A small filming quadcopter carries its camera between two side rails. This is the left one, 1,500 a year. Datum: craft centre, underside of the arm plate; x toward this rail, y to the tail, z up.

- Arm plate: top at z 2; an M1.6 screw comes up at (9.45, -33.2), reaching z 4.
- Bridge carrying the transmitter: top at z 26.8; M1.6 screws from below at (9.45, ±19.3), reaching z 29.8.
- Camera: side face at x 10, pivot at y -30.4, z 16.8. Two 2.5 mm shoulders, 8 mm either side of the pivot on a line leaning 7 degrees forward, must stop it at level and at 50 degrees up. A soft button fills 0.5 mm beside it, with a 1.84 mm stub on the pivot.
- Tail: a cross spacer ends at x 8.2, y 30.4, z 21.8. A 2 mm post lies outside, x 9.4 to 11.4, up to z 27.7, on the same M1.6 screw. A 1.8 mm antenna crosses at y 33.4, z 24.6.
- Propellers sweep beyond x 15.
- A landing at twenty times gravity puts 1.6 N on it from the camera and 1.5 N from the transmitter.

A thin wall that also holds M1.6 threads calls for metal. I mill it from 7075 aluminium, from both sides, then tap it.

The skin is 0.9 mm, from x 10.5 to 11.4, which leaves the button its 0.5 mm and stays well clear of the propellers. Along the top a flange 3.9 mm wide and 0.8 mm thick stiffens it. Thicker metal stands at the foot, along the chin above it and at two bosses. Each boss is tapped 3.6 mm deep, so the bridge screw gets its 3 mm and the top stays closed.

The arcs for the camera's shoulders are 2.7 mm wide, and their ends are the tilt stops. The pivot hole is 1.9 mm. A triangular window and two short arcs also open the cheek.

At the tail an ear 1.2 mm thick hangs between spacer and post, with the post let into a rebate so that the outside is flush. The flange is mitred at the front to clear the camera.

Above the ear the tail's inner face is left plain, as no screw, pin or wire goes into it there.

The part in CadQuery (millimetres):

```python
"""Left rail."""

import math
import cadquery as cq

SIDES = (-1, 1)
M16 = 1.6
M16_CLEAR = 1.8
PLATE_T = 2.0
TAIL_Y = 31.0
CAGE_X, SKIN_T, FLANGE_X, FLANGE_T = 11.4, 0.9, 7.5, 0.8
SKIN_X = CAGE_X - SKIN_T
RAIL_TOP, RAIL_LOW, RAIL_END = 32.0, 27.7, 47.4
RAIL_TIP_X, RAIL_TAPER_Y = 8.5, 43.3
MITRE_Y = (-31.8, -28.2)
BROW, APEX, CHIN, TOE, HEEL = (-33.3, RAIL_TOP, 1.5), (-43.3, 21.4, 2), (-42.9, 7.9), (-35.3, PLATE_T), (-29.0, PLATE_T)
FOOT_TOP, FOOT_SCREW = 4.8, (9.45, -33.2)
CHEEK_BACK = [(-31.8, FOOT_TOP, 0), (-33.6, 5.4, 0.65), (-33.6, 7.0, 0.65), (-29.7, 6.2, 2), (-27.6, 6.9, 1.5), (-25.6, 12.9, 0),
              (-22.4, 23.2, 1.5), (-23.6, 25.3, 1), (-26.6, 26.3, 0.62), (-26.6, RAIL_LOW, 0.62)]
CHEEK_WINDOW, CHEEK_WINDOW_R = [(-35.4, 22.8), (-38.1, 19.8), (-37.8, 15.0)], 0.66
CHIN_T = 1.3
BOSS_Y, BOSS_L, BOSS_SCREW_X, BOSS_THREAD_L = 19.3, 3.8, 9.45, 3.6
EAR_X, POST_T = 8.2, 2.0
POST_X = CAGE_X - POST_T
POCKET_R = 1.25
POST_FRONT, POST_KNEE, POST_TOP = 26.5, 21.0, (33.0, 39.2)
POST_BACK_KNEE = 18.6
SPACER_AT = (30.4, 21.8)
EAR_FOOT_R = 2.0
BRIDGE_T, BRIDGE_Z = 1.0, 25.8
BRIDGE_TOP = BRIDGE_Z + BRIDGE_T
PIVOT = (-30.4, 16.8)
TILT_MAX = 50
CAMERA_SCREW_R = 8.0
CAMERA_SCREW_LEAN = -7
SLOT_W, PIVOT_D, INNER_SLOT_R, INNER_SLOT_W = 2.7, 1.9, 2.75, 1.7
SHOULDER_D = 2.5
DIPOLE_AT = (33.4, 24.6)
DIPOLE_D = 1.8


def polar(radius, angle, centre=(0, 0)):
    return centre[0] + radius * math.cos(math.radians(angle)), centre[1] + radius * math.sin(math.radians(angle))


def across(x):
    return cq.Workplane("YZ", origin=(x, 0, 0))


def outline(plane, points):
    """A closed wire through corners (u, v) or (u, v, radius)."""
    corners = [cq.Vector(p[0], p[1]) for p in points]
    wire = plane
    for k, (here, point) in enumerate(zip(corners, points)):
        radius = point[2] if len(point) > 2 else 0
        back, ahead = (corners[k - 1] - here).normalized(), (corners[(k + 1) % len(corners)] - here).normalized()
        half = back.getAngle(ahead) / 2
        start, end = here + back * (radius / math.tan(half)), here + ahead * (radius / math.tan(half))
        wire = wire.lineTo(start.x, start.y) if k else wire.moveTo(start.x, start.y)
        if radius:
            middle = here + (back + ahead).normalized() * (radius / math.sin(half) - radius)
            wire = wire.threePointArc((middle.x, middle.y), (end.x, end.y))
    return wire.close()


def arc_slot(plane, radius, start, end, width):
    """A curved slot about the camera's pivot; angles count from upright toward the tail."""
    at = lambda r, a: polar(r, 90 - a, PIVOT)
    tip = lambda a, way: polar(way * width / 2, -a, at(radius, a))
    outer, inner, middle = radius + width / 2, radius - width / 2, (start + end) / 2
    return (
        plane.moveTo(*at(outer, end))
        .threePointArc(at(outer, middle), at(outer, start))
        .threePointArc(tip(start, -1), at(inner, start))
        .threePointArc(at(inner, middle), at(inner, end))
        .threePointArc(tip(end, 1), at(outer, end))
        .close()
    )


def post_edge(z, back):
    """The y of a rear post's leaning front or back edge at height z."""
    (y0, z0), y1 = ((TAIL_Y, POST_BACK_KNEE) if back else (POST_FRONT, POST_KNEE)), POST_TOP[back]
    return y0 + (y1 - y0) * (z - z0) / (RAIL_LOW - z0)


def rail_profile():
    """The rail seen from the side, with the ear that lies behind the rear post."""
    boss = lambda y: [(y - BOSS_L / 2, RAIL_LOW, 0.62), (y - BOSS_L / 2, BRIDGE_TOP), (y + BOSS_L / 2, BRIDGE_TOP), (y + BOSS_L / 2, RAIL_LOW, 0.62)]
    ear_low = SPACER_AT[1] - EAR_FOOT_R
    under = RAIL_TOP - FLANGE_T
    return [BROW, APEX, CHIN, TOE, HEEL, *CHEEK_BACK, *boss(-BOSS_Y), *boss(BOSS_Y),
            (POST_TOP[0], RAIL_LOW, 0.62), (post_edge(ear_low, 0), ear_low, 1.0), (post_edge(ear_low, 1), ear_low, 1.5), (POST_TOP[1], RAIL_LOW),
            (RAIL_TAPER_Y - 0.6, under, 0.62), (RAIL_END, under), (RAIL_END, RAIL_TOP)]


def rail_ribs():
    """What stands in from the skin as far as the flange's edge: flange, screw bosses, chin and foot."""
    under, clear = RAIL_TOP - FLANGE_T, 2
    boss = lambda y: [(y + BOSS_L / 2, under, POCKET_R), (y + BOSS_L / 2, BRIDGE_TOP - clear), (y - BOSS_L / 2, BRIDGE_TOP - clear), (y - BOSS_L / 2, under, POCKET_R)]
    flange = [(MITRE_Y[0], under), (MITRE_Y[0], RAIL_TOP + clear), (RAIL_END + clear, RAIL_TOP + clear), (RAIL_END + clear, under), *boss(BOSS_Y), *boss(-BOSS_Y)]
    slope = (CHIN[1] - TOE[1]) / (TOE[0] - CHIN[0])
    chin_y = lambda z: TOE[0] - (z - TOE[1]) / slope + CHIN_T * math.hypot(1, slope) / slope
    lip = CHIN[1] - 0.3
    foot = [(CHIN[0] + 0.5, lip), (chin_y(lip), lip), (chin_y(FOOT_TOP), FOOT_TOP, POCKET_R), (HEEL[0] + clear, FOOT_TOP), (HEEL[0] + clear, 0), (CHIN[0] + 0.5, 0)]
    return [flange, foot]


def rail_ear():
    """The thick part at the tail, from which the ear hangs."""
    low, under = SPACER_AT[1] - 2 * EAR_FOOT_R, RAIL_TOP - FLANGE_T
    return [(POST_FRONT, RAIL_TOP), (POST_FRONT, under), (post_edge(under, 0), under, POCKET_R), (post_edge(low, 0), low), (RAIL_END, low), (RAIL_END, RAIL_TOP)]


def cheek_slots():
    """The arcs in a cheek. The camera screws meet the ends of the long ones at 0 and at full tilt."""
    play = math.degrees((SLOT_W - SHOULDER_D) / 2 / CAMERA_SCREW_R)
    start, end = CAMERA_SCREW_LEAN + play, CAMERA_SCREW_LEAN + TILT_MAX - play
    return [(r, start + turn, end + turn, w) for r, w in ((CAMERA_SCREW_R, SLOT_W), (INNER_SLOT_R, INNER_SLOT_W)) for turn in (0, 180)]


# Skin, ribs and ear, trimmed to the side profile
depth = CAGE_X - FLANGE_X
profile = outline(across(FLANGE_X), rail_profile()).extrude(depth)
rail = outline(across(SKIN_X), rail_profile()).extrude(SKIN_T)
for points, inner in [(rib, FLANGE_X) for rib in rail_ribs()] + [(rail_ear(), EAR_X)]:
    rail = rail.union(outline(across(inner), points).extrude(SKIN_X - inner).intersect(profile))

# Rebate for the rear post
rebate = [(POST_FRONT - 2, RAIL_LOW), (POST_FRONT - 2, POST_BACK_KNEE), (RAIL_END, POST_BACK_KNEE), (RAIL_END, RAIL_LOW)]
rail = rail.cut(outline(across(POST_X), rebate).extrude(POST_T))

# The flange is mitred clear of the camera, and tapers at the tail
for corners in (
    [(SKIN_X, MITRE_Y[0]), (FLANGE_X, MITRE_Y[0]), (FLANGE_X, MITRE_Y[1])],
    [(CAGE_X, RAIL_TAPER_Y), (CAGE_X, RAIL_END), (RAIL_TIP_X, RAIL_END)],
):
    rail = rail.cut(cq.Workplane("XY", origin=(0, 0, RAIL_TOP - FLANGE_T)).polyline(corners).close().extrude(FLANGE_T))

# Openings
for slot in cheek_slots():
    rail = rail.cut(arc_slot(across(FLANGE_X), *slot).extrude(depth))
rail = rail.cut(outline(across(FLANGE_X), CHEEK_WINDOW).offset2D(CHEEK_WINDOW_R).extrude(depth))
for centre, radius in ((PIVOT, PIVOT_D / 2), (SPACER_AT, M16_CLEAR / 2), (DIPOLE_AT, DIPOLE_D / 2 + 0.1)):
    rail = rail.cut(across(FLANGE_X).moveTo(*centre).circle(radius).extrude(depth))

# Tapped holes from below
rail = rail.cut(
    cq.Workplane("XY", origin=(0, 0, PLATE_T)).moveTo(*FOOT_SCREW).circle(M16 / 2).extrude(FOOT_TOP - PLATE_T)
)
rail = rail.cut(
    cq.Workplane("XY", origin=(0, 0, BRIDGE_TOP))
    .pushPoints([(BOSS_SCREW_X, s * BOSS_Y) for s in SIDES])
    .circle(M16 / 2)
    .extrude(BOSS_THREAD_L)
)

result = rail
```
